Two of these run the length of a lifting deck, under its 6 mm steel plate, and bring the load to the jacks. Measured from the rib's middle:

- It is welded between two end rails, 2,890 mm apart.
- Jacks carry it from below at ±1,140 mm, through pads welded to its underside.
- Cross ribs 100 mm deep butt against its sides, flush above and below.
- Up to 60 mm wide.
- Proof load: 16.2 kN on each rib, spread over the middle 1.5 m.
- Both ends are closed by welding, and the finished deck is painted.
- 120 a year.

Bending between the jacks sets the section. The span is 2.28 m, so the moment is 16.2 kN × (2.28/4 − 1.5/8) m = 6.2 kN m. A 100 × 50 × 4 tube has a section modulus of about 25.4 cm³ at its vent hole, which gives 244 MPa. In S355 that leaves a factor of 1.4 for the bare rib, before the deck plate adds its share; mild steel would yield at 235 MPa.

Tube suits better than an open section: it matches the 100 mm cross ribs, has flat sides for them to butt against, and resists twist when a load stands to one side. It is sawn square to 2,890 mm.

A single 5 mm vent in the underside, at mid-length, lets hot air out while the ends are welded shut. Facing down, it collects no dirt.

The part in CadQuery (millimetres):

```python
"""Deck long rib."""

import cadquery as cq

DECK_LENGTH = 3000
DECK_LEDGE = 5  # the plate stands this far over its rails
RIB_WIDTH, RIB_DEPTH, RIB_WALL = 50, 100, 4  # EN 10219 tube
VENT = 5  # lets the air out of a tube that is welded shut
RAIL_X = DECK_LENGTH / 2 - DECK_LEDGE


def tube(width, depth, wall, length):
    """Cold-formed rectangular tube along x."""
    outer = cq.Workplane("XY").box(length, width, depth).edges("|X").fillet(2 * wall)
    bore = (
        cq.Workplane("XY")
        .box(length, width - 2 * wall, depth - 2 * wall)
        .edges("|X")
        .fillet(wall)
    )
    return outer.cut(bore)


length = 2 * (RAIL_X - RIB_WIDTH)

vent = (
    cq.Workplane("XY", origin=(0, 0, -RIB_DEPTH / 2))
    .circle(VENT / 2)
    .extrude(RIB_DEPTH / 2)
)

result = tube(RIB_WIDTH, RIB_DEPTH, RIB_WALL, length).cut(vent)
```
